- Takes a belt's drive into the small strain wave reducer of a robot's wrist.
- Datum: inner end of the reducer's hub. Towards the belt, all with 5 mm bores: hub 0 to 8.6 mm, two set screws at 1.8, square to each other; seal sleeve to 12.6; ball bearing to 16.6; spacer to 17.8; pulley to 24.8, two set screws at 21.3, likewise.
- On the other side a second bearing, 5 × 13 × 4 mm, sits from 2 to 6 mm on a pin that belongs to the output. The shaft must run on its outer ring.
- Room there: 26 mm across, up to 6.7 mm from the datum, where screw heads begin.
- Belt pull 40 N, about 0.17 N m at peak, up to 6000 rpm.
- Runs in grease on the reducer's side.
- 400 a year.

The inner bearing's ring is already on a pin, so the shaft has to reach round it. It ends in a bell, 16 mm outside, with a 13 mm seat for the bearing and 1.5 mm of wall. The bell's back also gives the reducer's hub a shoulder to sit against.

This puts the two bearings 18.6 mm apart. The belt pulls 6.7 mm outside the outer one: 40 × 6.7 = 268 N mm, which bends the 4.99 mm stem to 22 MPa. C45 carries that easily.

The piece is round, so it is turned, and the bell is bored true to the stem; any error between them would shake at 6000 rpm. It is oiled, not plated, to keep the fits.

The belt's pull stands still while the ring on the stem and the ring in the bell turn, so both must sit fast. Their sizes alone don't hold them: the stem is 0.01 mm under its bearing's bore, as hub and pulley must slide over it too, and the bell's seat is just the bearing's 13 mm. Both rings would creep and wear the steel, so they are set in retaining compound, with the oil wiped off first. It is used sparingly, to stay out of the balls, and cures before the shaft runs.

A keyway would take too much of a 5 mm stem. Four flats, 0.5 mm deep and 4.6 mm long, lie under the set screws of hub and pulley instead, two for each piece, square to each other. With one flat apiece, the second screw would meet the round stem, and its burr would jam the piece there.

The part in FreeCAD (millimetres):

```python
"""J5 input shaft. The brief's datum, the inner end of the reducer's hub, is at z = 3.6; the belt lies toward -z."""

import FreeCAD as App
import Part
from FreeCAD import Vector

GEAR = {5: {"hub": (12.5, 3.6)}}
INPUT = {5: {"bearing": (5, 13, 4), "start": 5.6, "bell": 16, "seat": 5, "pulley": 14.2, "rim": 0.5}}
BELT = {5: (20, 20, 68, 6)}
SHAFT_FLAT = 0.5


def block(x0, x1, y0, y1, z0, z1):
    return Part.makeBox(x1 - x0, y1 - y0, z1 - z0, Vector(x0, y0, z0))


def section(points, edge=0):
    """Half a section through a round piece, (radius, z) anticlockwise, its outer corners chamfered by edge."""
    points = [Vector(r, 0, z) for r, z in points]
    out = []
    for before, here, after in zip(points[-1:] + points, points, points[1:] + points[:1]):
        a, b = here - before, after - here
        size = min(edge, 0.4 * a.Length, 0.4 * b.Length)
        a.normalize()
        b.normalize()
        square = a.cross(b).y < -0.99
        out += [here - a * size, here + b * size] if size and square and here.x else [here]
    return Part.Face(Part.makePolygon(out + out[:1]))


def pulley_width(axis):
    return BELT[axis][3] + 2 * INPUT[axis]["rim"]


def shaft_end(axis):
    return -INPUT[axis]["pulley"] - pulley_width(axis) - 0.5


def j5_shaft_section():
    cap, end, back = INPUT[5], shaft_end(5), GEAR[5]["hub"][1]
    start = cap["start"]
    stem, seat, mouth = (cap["seat"] - 0.01) / 2, cap["bearing"][1] / 2, start + cap["bearing"][2]  # the rings on the stem and in the bell are set in retaining compound
    return section([(0, end), (stem, end), (stem, back), (cap["bell"] / 2, back), (cap["bell"] / 2, mouth), (seat, mouth), (seat, start), (seat - 1, start),
                    (seat - 1, start - 0.4), (0, start - 0.4)], 0.3)


J5_FLATS, J5_FLAT_L = (1, -INPUT[5]["pulley"] - pulley_width(5) / 2), 4.6  # for the set screws of the reducer's hub and of the pulley, two each

shaft = j5_shaft_section().revolve(Vector(0, 0, 0), Vector(0, 0, 1), 360)
for z in J5_FLATS:
    shaft = shaft.cut(block(INPUT[5]["seat"] / 2 - SHAFT_FLAT, 10, -10, 10, z - J5_FLAT_L / 2, z + J5_FLAT_L / 2))
    shaft = shaft.cut(block(-10, 10, INPUT[5]["seat"] / 2 - SHAFT_FLAT, 10, z - J5_FLAT_L / 2, z + J5_FLAT_L / 2))

result = shaft.removeSplitter()
Part.show(result)
```
